- Holds 96 separate cell cultures under a lid. Clear, sterile, used once; 2,000,000 a year; at most 50 g.
- Datum: centre of the base, x lengthwise, z up.
- Standard sizes: footprint 127.76 × 85.48 mm, height 14.35, gripping flange 6.10 high. Wells 12 × 8, centred, pitch 9 mm.
- Each well: at least 300 µl, at least 0.25 cm² of flat floor, at least 1 mm above the base. Spills must not enter neighbours.
- Lid: skirt 124.6 × 82.6 mm inside, lower edge at z = 7.85, its +x −y corner cut by 7 mm. Eight nibs, 1.1 mm wide, rest at z = 14.35: at x = ±36, reaching in to y = ±39.2, and at y = ±18, reaching in to x = ±60.2. Under each nib a tail, which runs out in the skirt by z = 12.8, centres the lid; at z = 14.35 opposite tails stand 123.9 and 81.9 mm apart.
- Lid below in a stack: bead 1.3 mm high, 124.6 × 82.6 outside, 0.8 wide on top; 8 N.
- Gripper 15 N; 37 °C, ethanol wipes, irradiation.

The wells need clear floors and the mass limit rules out a solid block, so thin cups hang from a 1.1 mm deck. Medical polystyrene is clear, withstands irradiation and moulds in one shot.

Each well is 6.96 mm at the mouth, 6.42 at the floor and 11 deep: 387 µl, with 0.29 cm² flat. Webs fill the slits between cups, only 0.3 mm wide near the deck, which would need fragile steel. The deck lies 1 mm below the mouths to hold spills.

The upper wall is 123.6 × 81.6 mm at its shoulder, 0.5 mm a side inside the skirt, and its draft brings it to 123.3 × 81.3 at the rim, 0.3 a side inside the tails, with the matching cut corner. Its rim carries the nibs.

Inside, the flange clears the bead by 0.48 and 0.34 mm a side. Ten rib feet and four notch ledges, all 1.3 mm up, stand on the bead: 8 N over 48 mm² is 0.17 MPa. The ribs also brace the flange, which drops to 2.41 mm in its notches, short of the standard.

The part in CadQuery (millimetres):

```python
"""Plate."""

import cadquery as cq
from math import radians, sqrt, tan

WALL = 1.1  # plate's walls, deck, webs and ribs
DRAFT = 1
LOW_DRAFT = 5  # on the rim, the mouths, the gate pad and the ribs' feet
SLOPE, LOW_SLOPE = tan(radians(DRAFT)), tan(radians(LOW_DRAFT))
EDGE_R = 0.3  # at edges and at the roots of ribs; the smaller radii that polishing leaves at webs, rib heads, bosses and mouths are not drawn
CORNER_R = 0.5  # where the plate's walls meet inside, and in the notches
BASE_L, BASE_W, BASE_R = 127.76, 85.48, 2.5
PLATE_H, FLANGE_H = 14.35, 6.1
NOTCH_X, NOTCH_L, NOTCH_DEPTH = 21.5, 11.5, 4
LEDGE_H = 2.41  # the short flange that runs on through the notches
STACK_Z = 1.3  # in a stack, the ledges and the ribs' feet stand at this height on the bead or rim below
BODY_L, BODY_W, BODY_R = 123.6, 81.6, 1.5
INNER_R = 1  # of its corners inside, at the base
KEY, KEY_R = 7, 7  # cut corner beside well H12
RIM_H = 1  # of the deck's rim and the wells' mouths
DECK_Z = PLATE_H - RIM_H
UNDER_DECK = DECK_Z - WALL
COLUMNS, ROWS, PITCH = 12, 8, 9
GRID_L, GRID_W = (COLUMNS - 1) * PITCH, (ROWS - 1) * PITCH
RIM_D, MOUTH_D = 8.3, 6.96
FLOOR_D, WELL_DEPTH = 6.42, 11
CUP_WALL = 0.9  # wall and floor alike
CUP_Z = PLATE_H - WELL_DEPTH - CUP_WALL
CUP_ROOT, FLOOR_EDGE = 0.3, 0.15  # chamfers where a cup meets the deck, and round a well's floor
RIB_X, RIB_Y, RIB_Z = 4 * PITCH, 2 * PITCH, 5
RIB_FOOT = 3.5
RIB_HEAD = 2.6  # fills the wedge between a rib and its two cups
BOSS_D, BOSS_Z = 2.5, 3  # ejector bosses on the four end ribs
EJECTOR_X, EJECTOR_KEY_X, EJECTOR_Y, EJECTOR_D = 57.5, 54, 36, 3
EJECTOR_PITCH, EJECTOR_SIDE_Y = 2 * PITCH, 37.5
FIELD_EJECTOR_D, EJECTOR_DEPTH = 2.5, 0.1
PLATE_PAD_D = 3
PLATE_GATE = cq.Vector(0, 0, PLATE_H)


def outline(grow, corner=BODY_R):
    """The upper wall's outline with its cut corner, grown all round."""
    return (
        cq.Sketch()
        .rect(BODY_L + 2 * grow, BODY_W + 2 * grow)
        .vertices(">X and <Y")
        .chamfer(KEY + grow * (2 - sqrt(2)))
        .reset()
        .vertices("not (<X or >Y)")
        .fillet(KEY_R + grow)
        .reset()
        .vertices("<X or >Y")
        .fillet(corner + grow)
        .reset()
    )


def rounded(length, width, radius):
    """A rectangle with round corners."""
    return cq.Sketch().rect(length, width).vertices().fillet(radius).reset()


def hanging(sketch, top, bottom, angle=DRAFT, radius=0):
    """A prism between two heights that narrows downward, with a radius at its lower edge."""
    prism = cq.Workplane().placeSketch(sketch).extrude(top - bottom, taper=angle)
    if radius:
        prism = prism.edges(">Z").fillet(radius)
    return prism.mirror("XY").translate((0, 0, top))


def fin(thickness, *profile):
    """A rib that hangs from the first point of its (y, z) profile and thins downward."""
    top, reach = profile[0][1], profile[-1][0]
    half, foot = thickness / 2, thickness / 2 - top * SLOPE
    wedge = (
        cq.Workplane("XZ")
        .polyline([(-half, top), (-foot, 0), (foot, 0), (half, top)])
        .close()
        .extrude(2 * reach, both=True)
    )
    return cq.Workplane("YZ").polyline(profile).close().extrude(thickness, both=True).intersect(wedge)


def gate_pad(gate, d, base):
    """A round pad that rises from the height base to the gate."""
    height = gate.z - base
    return cq.Solid.makeCone(d / 2 + height * LOW_SLOPE, d / 2, height, cq.Vector(gate.x, gate.y, base))


def wells():
    return cq.Workplane().rarray(PITCH, PITCH, COLUMNS, ROWS)


def sides(length, width, xs=(), ys=()):
    """Places on the long and the short sides of a rectangle, each with its y axis pointing inward."""
    places = [cq.Location((x, -width / 2, 0), (0, 0, 1), 0) for x in xs]
    places += [cq.Location((length / 2, y, 0), (0, 0, 1), 90) for y in ys]
    return [cq.Location((0, 0, 0), (0, 0, 1), turn) * place for turn in (0, 180) for place in places]


def placed(tool, points):
    """Copies of a tool at all points of a workplane."""
    return points.eachpoint(lambda place: tool.val().moved(place))


def well():
    """The room in one well."""
    room = cq.Solid.makeCone(FLOOR_D / 2, MOUTH_D / 2, WELL_DEPTH, cq.Vector(0, 0, PLATE_H - WELL_DEPTH))
    return cq.Workplane(obj=room).edges("<Z").chamfer(FLOOR_EDGE)


def cup():
    """The outside of one well, which flares into the deck."""
    root = FLOOR_D / 2 + CUP_WALL + (UNDER_DECK - CUP_ROOT - CUP_Z) * (MOUTH_D - FLOOR_D) / 2 / WELL_DEPTH
    return (
        cq.Workplane("XZ")
        .polyline([(0, CUP_Z), (FLOOR_D / 2 + CUP_WALL, CUP_Z), (root, UNDER_DECK - CUP_ROOT),
                   (root + CUP_ROOT, UNDER_DECK), (0, UNDER_DECK)])
        .close()
        .revolve(360, (0, 0, 0), (0, 1, 0))
    )


def at_notch(edge):
    """Whether an edge runs where a notch's back meets the flange's inside."""
    c = edge.Center()
    return abs(abs(c.x) - NOTCH_X) < NOTCH_L and (
        c.z > FLANGE_H - WALL - CORNER_R or abs(c.y) > BASE_W / 2 - WALL - CORNER_R
    )


def at_rib_root(edge, places):
    """Whether an edge runs where one of the ribs at these places meets the walls."""
    for place in places:
        x, y, z = (place.inverse * cq.Location(edge.Center())).toTuple()[0]
        if abs(x) < WALL and (
            (z > RIB_Z - 0.1 and y < RIB_FOOT) or (z > STACK_Z - 0.1 and y < WALL + CORNER_R)
        ):
            return True
    return False


def underside():
    """The room under the plate, between its walls, ribs and cups."""
    # inside the flange, less the notches' backs, and inside the upper wall
    room = (
        cq.Workplane()
        .placeSketch(rounded(BASE_L - 2 * WALL, BASE_W - 2 * WALL, BASE_R - WALL))
        .extrude(FLANGE_H - WALL, taper=DRAFT)
        .edges(">Z")
        .fillet(CORNER_R)
    )
    back = hanging(cq.Sketch().rect(NOTCH_L + 2 * WALL, 2 * NOTCH_DEPTH), FLANGE_H, STACK_Z)
    notches = sides(BASE_L, BASE_W, xs=(-NOTCH_X, NOTCH_X))
    room = room.cut(placed(back, cq.Workplane().pushPoints(notches)))
    room = room.edges().filter(at_notch).fillet(EDGE_R)
    inside = FLANGE_H * SLOPE - WALL
    room = room.union(
        cq.Workplane().placeSketch(outline(inside, INNER_R - inside)).extrude(UNDER_DECK, taper=DRAFT)
    )
    room = room.edges(">Z").fillet(CORNER_R)

    # ten level ribs, rounded into wall and deck, each with a foot at the wall and a head at the cups; the end ribs carry bosses
    for reach, xs, ys in (((BASE_W - GRID_W) / 2, (-RIB_X, 0, RIB_X), ()), ((BASE_L - GRID_L) / 2, (), (-RIB_Y, RIB_Y))):
        rib = fin(WALL, (0, UNDER_DECK), (0, STACK_Z), (RIB_FOOT, STACK_Z), (RIB_FOOT + (RIB_Z - STACK_Z) * LOW_SLOPE, RIB_Z),
                  (reach, RIB_Z), (reach, UNDER_DECK))
        head = hanging(cq.Sketch().rect(RIB_HEAD, RIB_HEAD), UNDER_DECK, RIB_Z).translate((0, reach - RIB_HEAD / 2, 0))
        places = sides(BASE_L, BASE_W, xs, ys)
        room = room.cut(placed(rib, cq.Workplane().pushPoints(places)))
        room = room.edges().filter(lambda edge: at_rib_root(edge, places)).fillet(EDGE_R)
        room = room.cut(placed(head, cq.Workplane().pushPoints(places)))
    boss = cq.Workplane(obj=cq.Solid.makeCone(
        BOSS_D / 2 - (UNDER_DECK - BOSS_Z) * SLOPE, BOSS_D / 2, UNDER_DECK - BOSS_Z, cq.Vector(0, 0, BOSS_Z)
    ))
    room = room.cut(placed(boss, cq.Workplane().rarray(2 * EJECTOR_X, 2 * RIB_Y, 2, 2)))

    # ejector marks: eight round the deck's border, and 24 between the cups
    marks = (
        cq.Workplane("XY", origin=(0, 0, UNDER_DECK))
        .pushPoints([(-EJECTOR_X, -EJECTOR_Y), (-EJECTOR_X, EJECTOR_Y), (EJECTOR_X, EJECTOR_Y), (EJECTOR_KEY_X, -EJECTOR_Y)])
        .circle(EJECTOR_D / 2)
        .rarray(2 * EJECTOR_PITCH, 2 * EJECTOR_SIDE_Y, 2, 2)
        .circle(EJECTOR_D / 2)
        .rarray(EJECTOR_PITCH, EJECTOR_PITCH, COLUMNS // 2, ROWS // 2)
        .circle(FIELD_EJECTOR_D / 2)
        .extrude(EJECTOR_DEPTH)
    )
    room = room.union(marks)

    # webs along the rows and the columns, and the cups that they join
    row = hanging(cq.Sketch().rect(GRID_L, WALL), UNDER_DECK, CUP_Z)
    column = hanging(cq.Sketch().rect(WALL, GRID_W), UNDER_DECK, CUP_Z)
    room = room.cut(placed(row, cq.Workplane().rarray(PITCH, PITCH, 1, ROWS)))
    room = room.cut(placed(column, cq.Workplane().rarray(PITCH, PITCH, COLUMNS, 1)))
    return room.cut(placed(cup(), wells()))


# base flange, with two notches in each long side
plate = cq.Workplane().placeSketch(rounded(BASE_L, BASE_W, BASE_R)).extrude(FLANGE_H, taper=DRAFT)
notch = hanging(cq.Sketch().rect(NOTCH_L, 2 * NOTCH_DEPTH), FLANGE_H, LEDGE_H, radius=CORNER_R)
plate = plate.cut(placed(notch, cq.Workplane().pushPoints(sides(BASE_L, BASE_W, xs=(-NOTCH_X, NOTCH_X)))))
lips = plate.faces(">Z").edges("|Y").filter(lambda edge: edge.Length() < NOTCH_DEPTH)
plate = lips.fillet(CORNER_R)
plate = plate.faces(">Z").edges("<X").fillet(EDGE_R)  # all round, through the notches

# upper wall, which closes the notches at the back, with a radius all along its root
plate = plate.union(cq.Workplane().placeSketch(outline(FLANGE_H * SLOPE)).extrude(PLATE_H, taper=DRAFT))
plate = plate.edges(cq.selectors.NearestToPointSelector((BODY_L / 2, KEY / 2, FLANGE_H))).fillet(EDGE_R)

# rim, sunken deck and gate pad
plate = plate.faces(">Z").edges().fillet(EDGE_R)
plate = plate.cut(hanging(outline(-WALL), PLATE_H, DECK_Z, LOW_DRAFT, EDGE_R))
plate = plate.union(gate_pad(PLATE_GATE, PLATE_PAD_D, DECK_Z))

# raised mouths and flat-bottomed wells
mouth = cq.Workplane(obj=cq.Solid.makeCone(RIM_D / 2, RIM_D / 2 - RIM_H * LOW_SLOPE, RIM_H, cq.Vector(0, 0, DECK_Z)))
plate = plate.union(placed(mouth, wells()))
plate = plate.cut(placed(well(), wells()))
plate = plate.cut(underside())

result = plate
```
